Design the fixed front face of a motor's holding brake, against which springs press a friction disc with 613 N. The disc rubs between 55 and 66 mm diameter, and its 51 mm boss passes forward through this part. Torque on this face reaches 7.4 N m.

Three tubular spacers, 5.9 mm across, meet it from behind at 36.5 mm radius, at 90°, 210° and 330°, each with an M3 screw through it. Potted windings begin 4.35 mm ahead of the rubbing face. Four upright lead sleeves, 3.4 mm across, must pass it at 39.2 mm radius, at 48.5°, 60°, 71.5° and 131.5°, while the brake slides in. The bore around it is 90 mm. Plan for 10,000 a year in a warm, dry motor.

A flat steel ring does this job: mild steel S235, blanked in a compound die, ground on both faces so that the disc beds evenly, then drilled and blackened.

It is 3.3 mm thick, which leaves about 1 mm to the windings. No screw head can stand proud there, so the three M3 screws are countersunk, with about 1.6 mm of plain hole left under each head.

The 54 mm bore clears the disc's boss by 1.5 mm all round and stays inside the rubbing ring. The outside is 81.85 mm. Two rounded channels in the rim, centred at 60° and 120°, go down to 37 mm radius and clear the sleeves by 0.5 mm. Both have the same width although one takes a single sleeve, so the outline is symmetrical.

The model, in build123d:

```python
"""Brake plate. z points to the rear from the countersunk front face; the disc rubs on the rear face, at z = 3.3."""

import math
from functools import cache
from build123d import *

WINDOW_ANGLE = 60
M3_COUNTERSINK = 6.72
COVER_HOLE = 3.4
LEAD_SPREAD = 11.5
BRAKE_D = 82
BRAKE_PLAY = 0.15
LEAD_CHANNEL, LEAD_CHANNEL_RADIUS = 4, 3.2
SPACER_R = 36.5
SPACER_ANGLE = 90
BRAKE_PLATE_THICK = 3.3
BRAKE_PLATE_BORE = 54


def polar(r, angle):
    return r * math.cos(math.radians(angle)), r * math.sin(math.radians(angle))


def ring(outside, inside):
    with BuildSketch() as sketch:
        Circle(outside / 2)
        Circle(inside / 2, mode=Mode.SUBTRACT)
    return sketch.sketch


def sector(inner, outer, span):
    """Part of a ring, about +x."""
    with BuildSketch() as sketch:
        add(ring(2 * outer, 2 * inner))
        Polygon((0, 0), polar(2 * outer, -span / 2), (2 * outer, 0), polar(2 * outer, span / 2), align=None, mode=Mode.INTERSECT)
    return sketch.sketch


def facing_front(z):
    """A plane whose holes run toward +z."""
    return Plane((0, 0, z), x_dir=(-1, 0, 0), z_dir=(0, 0, -1))


SPACERS = [polar(SPACER_R, SPACER_ANGLE + 120 * k) for k in range(3)]
BRAKE_BODY_D = BRAKE_D - BRAKE_PLAY


@cache
def brake_outline():
    """The plate's rim, with two channels in which the lead sleeves pass."""
    r = BRAKE_BODY_D / 2
    with BuildSketch() as rim:
        Circle(r)
        for middle in (WINDOW_ANGLE, 180 - WINDOW_ANGLE):
            add(sector(BRAKE_D / 2 - LEAD_CHANNEL, BRAKE_D / 2 + LEAD_CHANNEL, 2 * LEAD_SPREAD), rotation=middle, mode=Mode.SUBTRACT)
            with Locations(*[polar(BRAKE_D / 2, middle + side * LEAD_SPREAD) for side in (-1, 1)]):
                Circle(LEAD_CHANNEL, mode=Mode.SUBTRACT)
        fillet(rim.vertices().filter_by(lambda v: math.hypot(v.X, v.Y) > r - 0.01 and v.Y > 1), LEAD_CHANNEL_RADIUS)
    return rim.sketch


with BuildPart() as plate:
    extrude(brake_outline(), BRAKE_PLATE_THICK)
    Hole(BRAKE_PLATE_BORE / 2)
    with Locations(facing_front(0)), Locations(*SPACERS):
        CounterSinkHole(COVER_HOLE / 2, M3_COUNTERSINK / 2, counter_sink_angle=90)

result = plate.part
```
